A mains power board sits low in an earthed steel tray, and we need a barrier between them. Dimensions are in mm from the tray's rear, left, bottom outside corner, x right, y inward, z up.

The floor's upper face is z 0.8. The board covers x 11 to 101 and y 11 to 232, and its solder leads reach down to z 3.6. It stands on nine 5.4 posts at (96,16) (34,35) (16,45) (96,59) (34,124) (96,146) (16,227) (96,227) (62.5,201). A 7.2 earth stud stands at (22,30).

On the right an upright card's pins end at x 100.6, and the card's top is at z 37.6. Steel hooks reach in to x 103. Another insulator hangs above, underside at z 38.7.

Parts carry up to 390 V and the air is warm, so the barrier must not feed a flame. 100,000 a year; it goes in before the board.

Two steel faces need covering, the floor and the right side, so one sheet with one fold does both. It is 0.5 mm flame-retardant polycarbonate film, cut on a steel-rule die and folded hot to a 1 mm inside radius.

The floor part runs from x 10 to 102.6 and y 10 to 232, under the whole board. Lead tips stay 2.3 mm above it, and a lead left too long meets film before steel.

The flap's inner face is 1.5 mm from the card's pins and its outer face 0.4 mm from the hooks. It ends at z 37.7, just above the card and 1 mm under the upper insulator, so the two never touch as the case is closed.

Holes are 1 mm larger than the posts and the stud, 6.4 and 8.2 mm. That lets the sheet drop over all ten without being forced.

CAD program (FreeCAD, mm):

```python
"""Insulating sheet. x and y run from the tray's corner; z = 0 is the sheet's underside, on the tray's floor at z 0.8."""

import math

import FreeCAD as App
import Part
from FreeCAD import Vector

T = 0.8  # the case's steel
HIGH = 40
WALL_HIGH = HIGH - T
BOARD_SCREWS = [(96, 16), (34, 35), (16, 45), (96, 59), (34, 124), (96, 146), (16, 227), (96, 227), (62.5, 201)]
STANDOFF_D = 5.4
EARTH_AT = (22, 30)
EARTH_D = 7.2
STUDS = [*[(at, STANDOFF_D) for at in BOARD_SCREWS], (EARTH_AT, EARTH_D)]
LINER_T, LINER_R, LINER_X, LINER_Y = 0.5, 1, (10, 102.6), (10, 232)
LINER_HIGH = WALL_HIGH - T - LINER_T - 1  # its flap ends 1 under the cover's insulator
LINER_HOLES = [(at, d + 1) for at, d in STUDS]

outer_r = LINER_R + LINER_T
bend_x = LINER_X[1] - outer_r


def point(x, z):
    return Vector(x, LINER_Y[0], z)


def bend_middle(r):
    return point(bend_x + r * math.sqrt(0.5), outer_r - r * math.sqrt(0.5))


p1 = point(LINER_X[0], 0)
p2 = point(bend_x, 0)
p3 = point(LINER_X[1], outer_r)
p4 = point(LINER_X[1], LINER_HIGH)
p5 = point(LINER_X[1] - LINER_T, LINER_HIGH)
p6 = point(LINER_X[1] - LINER_T, outer_r)
p7 = point(bend_x, LINER_T)
p8 = point(LINER_X[0], LINER_T)
profile = Part.Wire([
    Part.LineSegment(p1, p2).toShape(),
    Part.Arc(p2, bend_middle(outer_r), p3).toShape(),
    Part.LineSegment(p3, p4).toShape(),
    Part.LineSegment(p4, p5).toShape(),
    Part.LineSegment(p5, p6).toShape(),
    Part.Arc(p6, bend_middle(LINER_R), p7).toShape(),
    Part.LineSegment(p7, p8).toShape(),
    Part.LineSegment(p8, p1).toShape(),
])
liner = Part.Face(profile).extrude(Vector(0, LINER_Y[1] - LINER_Y[0], 0))
for at, d in LINER_HOLES:
    liner = liner.cut(Part.makeCylinder(d / 2, LINER_T, Vector(*at, 0)))

result = liner
Part.show(result)
```
